The closing springs of a circuit breaker push a flat, hardened tappet against a pair of swinging levers. We want a roller between the two, since the point of contact wanders about 9 mm across the tappet in each stroke.

The roller turns on a 10.02 mm pin held by both levers. Their inner faces are 28 mm apart, and their ends are rounded to a 9 mm radius about the pin. Toward the pivot, a notch under each lever leaves a corner, rounded to 1.5 mm, that reaches 12.4 mm from the pin's axis. The tappet's face is 38 mm in diameter, so it reaches across both levers but must touch neither.

The force rises to 1,550 N when charged. At release the levers swing 38° in a few hundredths of a second, and may run on by up to 3.4° into a rubber buffer. There is grease on the pin, and no one services it. One goes in each breaker, 4,000 a year.

A fixed pin would rub across the tappet and drag it sideways with 0.15 x 1,550 = 230 N. A roller moves the rubbing to its bore, where the radius is 5 mm against 11 mm outside. That cuts the drag to about 105 N.

The diameter of 22 mm comes from the levers. Their ends reach 9 mm from the pin and the tappet overlaps them, so the roller has to stand proud; it does so by 2 mm.

The corner of the levers' notch is tighter. Rounded to 1.5 mm, it clears the tappet by only 0.2 mm with the springs run down, and once the levers are about 2° into their buffer the two touch; at 3.4° they would overlap by 0.1 mm. The levers' designer has therefore been asked to round that corner to 4 mm. At 3.4° it then reaches 10.7 mm toward the tappet, against the roller's 11 mm; less 0.04 mm for the play on the pin, that leaves about 0.25 mm. The roller's 22 mm relies on this change.

It is 27.6 mm long, which fills the gap between the levers but for 0.2 mm at each end. This spreads the load: 1,550 N on a line about 27 mm long gives some 440 MPa. The contact is also struck at every closing, so the roller is turned from 16MnCr5, case-hardened and ground.

The bore is 10.1 mm, 0.08 mm over the pin, for free running with grease. Small chamfers keep the ends from catching on the levers.

The part in build123d (millimetres):

```python
"""Spring roller."""

import math
from build123d import *

EYE = 0.1  # an eye that turns on a pressed pin is reamed this much over
DRIVE_X = 14
SPRING_ROLLER_D = 22


def outline(*corners, r=0, mode=Mode.ADD):
    """A polygon; a corner's third number, or else r, is its radius."""
    runs, clockwise = [], sum(a[0] * b[1] - a[1] * b[0] for a, b in zip(corners, corners[1:] + corners[:1])) < 0
    corners = corners[::-1] if clockwise else corners
    for before, corner, after in zip(corners[-1:] + corners[:-1], corners, corners[1:] + corners[:1]):
        at, radius = Vector(corner[:2]), corner[2] if len(corner) > 2 else r
        back, on = ((Vector(p[:2]) - at).normalized() for p in (before, after))
        half = math.acos(max(-1, back.dot(on))) / 2
        crown = at + (back + on).normalized() * (radius / math.sin(half) - radius) if radius else at
        runs.append((at + back * (radius / math.tan(half)), crown, at + on * (radius / math.tan(half))))
    edges = []
    for run, following in zip(runs, runs[1:] + runs[:1]):
        if (run[0] - run[2]).length > 1e-6:
            edges.append(Edge.make_three_point_arc(*run))
        if (run[2] - following[0]).length > 1e-6:
            edges.append(Edge.make_line(run[2], following[0]))
    face = Face(Wire(edges))
    add(face if face.normal_at().Z > 0 else -face, mode=mode)


def turned(start, *steps, bore=0, lead=0.4):
    """A round piece along z from start; each step is a diameter and the z at which it ends."""
    points, z = [], start
    for d, end in steps:
        points += [(d / 2, z), (d / 2, end)]
        z = end
    (first, _), (last, _) = points[0], points[-1]
    if lead:
        points = [(first - lead, start), (first, start + lead), *points[1:-1], (last, z - lead), (last - lead, z)]
    with BuildPart() as part:
        with BuildSketch(Plane.XZ):
            outline((bore / 2, start), *points, (bore / 2, z))
        revolve(axis=Axis.Z)
    return part.part


result = turned(0.2 - DRIVE_X, (SPRING_ROLLER_D, DRIVE_X - 0.2), bore=10 + EYE)
```
